- Final gear and output shaft of a standard servo. Heights from the lower bearing's underside.
- Bearings 6 × 10 × 2.5 mm: the lower, at 0 to 2.5 mm, turns on a fixed spigot inside it; the upper, at 10.3 to 12.8 mm, is held outside by the case.
- Driven at 32:12 by a pinion with 12 teeth, module 0.5, shift +0.4, 20°, at 11.2 mm centres, teeth from 1.8 to 6.9 mm. Above it, a wheel of 7.54 mm radius reaches 9.7 mm.
- Case walls are 8.7 mm from the axis.
- Horn: 25-tooth spline, 5.9 mm over and 5.3 mm at the root, from 14 to 17.6 mm; M3 thread in the end.
- Sensor coupling from below: 5 mm across, 2.5 mm long, 2 mm key reaching 3.1 mm from the axis, starting at 2.8 mm.
- A 2 × 6 mm stop pin, 5.8 mm off axis, tip at 9 mm.
- 0.98 N m; 0.3 N m overhung moment.
- 40,000 a year.

Teeth, spline and keyway in one piece would mean three cutting operations from bar. Pressing and sintering steel forms all three in the die, and 40,000 a year pays for it. The shaft between spline and gear, the thread, the bearing recess with the coupling's socket, and the pin hole are then machined.

The teeth carry 0.98 N m / 8.1 mm = 120 N. A 4.4 mm face holds the root to about 150 MPa with a Lewis factor of 0.36. At 17 mm across, the gear clears the walls.

The lower bearing sits in a recess under the gear, in a 12 mm hub with 1 mm of wall. This spaces the bearings 10.3 mm apart without a longer shaft. Above the gear the shaft is 6.7 mm, which passes the neighbouring wheel by 0.3 mm and gives the upper bearing a shoulder.

The neck under the spline is 5.2 mm round the 3 mm thread, and sees about 40 MPa of shear at stall. The stop pin sits 3.3 mm deep, because a hit at stall torque puts 170 N on it.

The part in FreeCAD (millimetres):

```python
"""Output gear. Gear, shaft and spline in one. z = 0 is the servo's bottom face, 25.3 mm below the lower bearing's underside. The stop pin lies on -x at mid travel."""

from math import acos, cos, pi, radians, sin, tan
import FreeCAD as App
import Part
from FreeCAD import Vector

LEAD_IN, FINE_LEAD_IN = 0.3, 0.2
BEARING_D, BEARING_OD, BEARING_W = 6, 10, 2.5  # MR106
LOWER_BEARING_Z, UPPER_BEARING_Z = 25.3, 35.6
SHAFT_FLOAT = 0.15
JOURNAL_PLAY = 0.015
JOURNAL_D, JOURNAL_Z = BEARING_D - JOURNAL_PLAY, UPPER_BEARING_Z - SHAFT_FLOAT
STAGES = [(0.3, 10, 51, 0.1), (0.3, 10, 52, -0.4), (0.4, 10, 36, -0.15), (0.5, 12, 32, 0)]
WHEELS = [(module, wheel, shift) for module, pinion, wheel, shift in STAGES]
BACKLASH = 0.02  # off each tooth
END_PLAY, GEAR_GAP = 0.1, 0.6  # at each thrust face; between gears that pass over one another, which is more than their floats together
LIGHT_PRESS = 0.01  # of the stop pin and the bearings that sit in metal
BEARING_SEAT = BEARING_OD - LIGHT_PRESS
FIRST_Z = 23.8
FIRST_L = 3.2
THIRD_Z = FIRST_Z + FIRST_L + END_PLAY
THIRD_PINION_FACE = 5.1
THIRD_WHEEL_Z = THIRD_Z + THIRD_PINION_FACE
OUTPUT_FACE, OUTPUT_HUB_D, OUTPUT_SHOULDER_D, OUTPUT_RELIEF_D, OUTPUT_RELIEF_L = 4.4, 12, 6.7, 8, 0.3
OUTPUT_TOP = THIRD_WHEEL_Z - GEAR_GAP
OUTPUT_Z = OUTPUT_TOP - OUTPUT_FACE
INSERT_D = 5
INSERT_L = 2.5
KEY_R = 3.1
KEY_W = 2
INSERT_Z = LOWER_BEARING_Z + BEARING_W + OUTPUT_RELIEF_L
STOP_R = 5.8
STOP_PIN_D = 2
STOP_PIN_Z = 28.3
SPLINE_TEETH, SPLINE_D, SPLINE_ROOT_D, SPLINE_LAND = 25, 5.9, 5.3, 0.08  # 25T standard servo spline, V serration
SPLINE_END_D = 5.2
SPLINE_Z, SHAFT_TOP, NECK_D, NECK_L = 39.3, 42.9, 5.2, 0.8
SHAFT_THREAD, SHAFT_TAP_DRILL, SHAFT_THREAD_L = 3, 2.5, 7


def polar(r, angle, z):
    return Vector(r * cos(angle), r * sin(angle), z)


def tip_d(gear):
    module, teeth, shift = gear
    return module * (teeth + 2 + 2 * shift)


def toothed(gear, z):
    """The outline of a 20 degree involute gear at height z, with a tooth on +x."""
    module, teeth, shift = gear
    pressure = radians(20)
    pitch_r = module * teeth / 2
    base_r = pitch_r * cos(pressure)
    root_r, tip_r = tip_d(gear) / 2 - 2.25 * module, tip_d(gear) / 2
    thickness = module * (pi / 2 + 2 * shift * tan(pressure)) - BACKLASH

    def flank(r, tooth, side):
        roll = acos(min(base_r / r, 1))
        angle = 2 * pi * tooth / teeth + side * (thickness / 2 / pitch_r + tan(pressure) - pressure - tan(roll) + roll)
        return polar(r, angle, z)

    def involute(tooth, side):
        curve = Part.BSplineCurve()
        curve.interpolate([flank(r, tooth, side) for r in radii])
        return curve

    radii = [base_r + (tip_r - base_r) * k / 4 for k in range(5)]
    curves = []
    for tooth in range(teeth):
        tip_middle = polar(tip_r, 2 * pi * tooth / teeth, z)
        root_middle = polar(root_r, 2 * pi * (tooth + 0.5) / teeth, z)
        curves += [
            Part.LineSegment(flank(root_r, tooth, -1), flank(base_r, tooth, -1)),
            involute(tooth, -1),
            Part.Arc(flank(tip_r, tooth, -1), tip_middle, flank(tip_r, tooth, 1)),
            involute(tooth, 1),
            Part.LineSegment(flank(base_r, tooth, 1), flank(root_r, tooth, 1)),
            Part.Arc(flank(root_r, tooth, 1), root_middle, flank(root_r, tooth + 1, -1)),
        ]
    return Part.Face(Part.Wire([curve.toShape() for curve in curves]))


def serration():
    """The corners of the spline."""
    corners = []
    for tooth in range(SPLINE_TEETH):
        for d, middle in ((SPLINE_D, tooth), (SPLINE_ROOT_D, tooth + 0.5)):
            for side in (-1, 1):
                angle = 2 * pi * middle / SPLINE_TEETH + side * SPLINE_LAND / d
                corners.append(polar(d / 2, angle, SPLINE_Z))
    return corners


def splined():
    corners = serration()
    return Part.Face(Part.makePolygon(corners + corners[:1]))


def turned(points):
    """A half section from (diameter, z) corners, revolved about z."""
    corners = [Vector(d / 2, 0, z) for d, z in points]
    section = Part.Face(Part.makePolygon(corners + corners[:1]))
    return section.revolve(Vector(0, 0, 0), Vector(0, 0, 1), 360)


def socket(d, mouth_z, end_z, x, lead):
    """The room of a bore at x on the centre line, with a lead-in at its mouth."""
    inward = lead if end_z > mouth_z else -lead
    room = turned([(0, mouth_z), (d + 2 * lead, mouth_z), (d, mouth_z + inward), (d, end_z), (0, end_z)])
    return room.translated(Vector(x, 0, 0))


def insert_key(z):
    return Part.makeBox(KEY_R, KEY_W, INSERT_L, Vector(0, -KEY_W / 2, z))


def shaft_profile():
    """The turned outside of the output shaft, as (diameter, z) corners from the neck down to the gear."""
    neck_z = SPLINE_Z - NECK_L
    return [(JOURNAL_D - 2 * LEAD_IN, neck_z), (JOURNAL_D, neck_z - LEAD_IN), (JOURNAL_D, JOURNAL_Z), (OUTPUT_SHOULDER_D, JOURNAL_Z), (OUTPUT_SHOULDER_D, OUTPUT_TOP)]


def recess_profile():
    """The bearing recess and the insert's socket, as (diameter, z) corners from the mouth inward."""
    recess_top = LOWER_BEARING_Z + BEARING_W
    return [(BEARING_SEAT + 2 * LEAD_IN, LOWER_BEARING_Z), (BEARING_SEAT, LOWER_BEARING_Z + LEAD_IN), (BEARING_SEAT, recess_top), (OUTPUT_RELIEF_D, recess_top), (OUTPUT_RELIEF_D, INSERT_Z),
            (INSERT_D + 2 * LEAD_IN, INSERT_Z), (INSERT_D, INSERT_Z + LEAD_IN), (INSERT_D, INSERT_Z + INSERT_L)]


thread_z = SHAFT_TOP - SHAFT_THREAD_L
spline = splined().extrude(Vector(0, 0, SHAFT_TOP - SPLINE_Z))
spline = spline.cut(turned([(SPLINE_END_D, SHAFT_TOP), (SPLINE_END_D + 2, SHAFT_TOP), (SPLINE_END_D + 2, SHAFT_TOP - 1)]))
shaft = turned([(0, SPLINE_Z), (NECK_D, SPLINE_Z), (NECK_D, SPLINE_Z - NECK_L), *shaft_profile(), (0, OUTPUT_TOP)])
wheel = toothed(WHEELS[3], OUTPUT_Z).extrude(Vector(0, 0, OUTPUT_FACE))
hub = Part.makeCylinder(OUTPUT_HUB_D / 2, OUTPUT_Z - LOWER_BEARING_Z, Vector(0, 0, LOWER_BEARING_Z))
gear = wheel.fuse(hub).fuse(shaft).fuse(spline).removeSplitter()

bore = turned([(0, LOWER_BEARING_Z), *recess_profile(), (SHAFT_TAP_DRILL, INSERT_Z + INSERT_L),
               (SHAFT_TAP_DRILL, thread_z), (SHAFT_THREAD, thread_z), (SHAFT_THREAD, SHAFT_TOP), (0, SHAFT_TOP)])
gear = gear.cut(bore)
gear = gear.cut(insert_key(INSERT_Z))
gear = gear.cut(socket(STOP_PIN_D - LIGHT_PRESS, OUTPUT_TOP, STOP_PIN_Z, -STOP_R, FINE_LEAD_IN))

result = gear.removeSplitter()
Part.show(result)
```
